At the nose of a floor robot a small roller must follow every turn, so a swivelling body is needed that holds it and bears up to 37 N when the nose drops off a door sill. Measured up from the floor on the swivel axis, the robot's underside has a 44 mm hole from 11.5 mm, widening to a 46 mm well with its roof at 31.7 mm; a steel stem of 4 mm turns in that roof, with its collar's underside at 30.4 mm and 6.3 mm of stem below it. The roller is nylon, 17 mm across and 19 mm wide, on a 2 x 24 mm steel axle; the place is wet and full of hair, and 50,000 bodies are needed yearly.

Acetal slides well on the nylon roller, ignores water and holds pressed-in steel. Stem and axle are both pressed in.

The roller trails the swivel axis by 8 mm, so it swings round by itself. Its far corners then sweep a radius of at most 19 mm, inside a body of 21 mm, which leaves 1 mm to the hole.

The trail bends the stem's seat by 37 N × 8 mm = 296 N mm. Over 6.3 mm of a 4 mm stem that presses with about 11 MPa at the ends, which acetal stands.

The leading side leans back over its lower 14 mm, so a sill meets a slope. The roller's pocket leaves 0.4 mm at each end. The rest of the dome is hollowed from above to 2 mm walls, and two pins on slides form the axle's hole.

The model, in build123d:

```python
"""Caster body. Z runs up the swivel axis from 28.5 mm below the floor, so the floor is at z = 28.5; X is the way that the roller trails."""

from math import cos, radians, sin, tan
from build123d import *

def polar(r, angle, x=0.0, y=0.0):
    return x + r * cos(radians(angle)), y + r * sin(radians(angle))


DRAFT = 0.7
WALL = 2.0
LEAN = tan(radians(DRAFT))
RIDE_FLOOR, NOSE_UP = 31.6, 1.2  # settled on its arms' stops, the robot has the floor here at its wheels, and the foot of its nose 21 mm up
ARM_STAGES = [(0.5, 12, 56, 0.3), (0.7, 13, 46, 0.3), (0.8, 12, 40, 0.3)]


def axes_of(stages):
    """How far each shaft of a straight train lies from the motor's."""
    return [sum(m * (a + b) / 2 for m, a, b, _ in stages[:k + 1]) for k in range(len(stages))]


ARM_AXES = axes_of(ARM_STAGES)
PIN_FIT = 1.97
WHEEL_X = -8
WHEEL_R = 35
ARM_DROOP = 34
ARM_LONG = ARM_AXES[-1]
PIVOT_X, PIVOT_Z = polar(ARM_LONG, ARM_DROOP, WHEEL_X, WHEEL_R)
floor_at = lambda x: round(RIDE_FLOOR - (x - PIVOT_X + ARM_LONG) * tan(radians(NOSE_UP)), 1)
CASTER_X = 128
CASTER_R = 21
CASTER_TRAIL = 8
CASTER_D = 17
CASTER_WIDE = 19
CASTER_AXLE = floor_at(CASTER_X) + CASTER_D / 2
CASTER_ROOF = 60.2
STEM_D = 4
STEM_COLLAR = (7, 1.2)
STEM_Z = CASTER_ROOF - 0.1 - STEM_COLLAR[1]


def poly(*points, r=0):
    face = Face(Wire.make_polygon([Vector(*p) for p in points]))
    return face.fillet_2d(r, face.vertices()) if r else face


def rect(x0, x1, y0, y1, r=0):
    (x0, x1), (y0, y1) = sorted((x0, x1)), sorted((y0, y1))
    return poly((x0, y0), (x1, y0), (x1, y1), (x0, y1), r=r)


def centred(wide, high, r=0, x=0, y=0):
    return rect(x - wide / 2, x + wide / 2, y - high / 2, y + high / 2, r)


def disc(r, x=0, y=0):
    return Face(Wire.make_circle(r, Plane((x, y, 0))))


def straight(face, z0, z1):
    return Solid.extrude(Pos(0, 0, z0) * face, Vector(0, 0, z1 - z0))


def drawn(face, z0, z1, draft=DRAFT):
    """An extrusion with draft: it has the sketch's size at z0 and narrows toward z1."""
    solid = straight(face, z0, z1)
    sides = [f for f in solid.faces() if abs(f.normal_at().Z) < 0.5]
    return solid.draft(sides, Plane((0, 0, z0), z_dir=(0, 0, 1 if z1 > z0 else -1)), draft)


def rib(x0, x1, y0, y1, root, tip):
    return drawn(rect(x0, x1, y0, y1), root, tip)


def rod(x, y, d, z0, z1):
    return straight(disc(d / 2, x, y), z0, z1)


def boss(x, y, d, root, tip):
    """A drafted pin, or the hole that one leaves: d across at its tip."""
    return Solid.make_cone(d / 2 + LEAN * abs(tip - root), d / 2, abs(tip - root), Plane((x, y, root), z_dir=(0, 0, 1 if tip > root else -1)))


def join(*solids):
    add(list(solids))


def cut(*solids):
    add(list(solids), mode=Mode.SUBTRACT)


CASTER_AXLE_FRAME = Location((CASTER_TRAIL, 0, CASTER_AXLE), (90, 0, 0))
CASTER_LOW, CASTER_RIM, CASTER_TOP = 34.3, 48, 51.5


def dome(inset, low):
    rings = [(4.5, 16, low), (2.4, 18.3, 40.5 + inset / 2), (0.95, 19.9, 44.5), (0, CASTER_R, CASTER_RIM), (0, CASTER_R + 0.1, CASTER_TOP + inset)]
    wires = [Wire.make_circle(r - inset, Plane((x, 0, z), x_dir=(-1, 0, 0))) for x, r, z in rings]
    return Solid.make_loft(wires[:4]) + Solid.make_loft(wires[3:], ruled=True)


wide, long = CASTER_WIDE + 0.8, CASTER_D + 1.4
with BuildPart() as body:
    join(dome(0, CASTER_LOW))
    cut(dome(WALL, CASTER_LOW + WALL) - drawn(rect(CASTER_TRAIL - long / 2 - WALL, 30, -wide / 2 - 2.2, wide / 2 + 2.2, 3), CASTER_LOW - 1, 60))
    join(boss(0, 0, 8.4, CASTER_TOP - 1.5, STEM_Z) & rib(-3, 6, -6, 6, CASTER_TOP - 2, 62))
    cut(drawn(centred(long, wide, 3.5, CASTER_TRAIL), CASTER_LOW - 1, CASTER_TOP - WALL), rod(0, 0, STEM_D - 0.08, CASTER_TOP + 0.5, 70),
        CASTER_AXLE_FRAME * rod(0, 0, PIN_FIT, -30, 30), straight(centred(4, wide + 7.6, 1, CASTER_TRAIL), CASTER_LOW - 1, CASTER_LOW + 0.8))  # notches at the axle

result = body.part
```
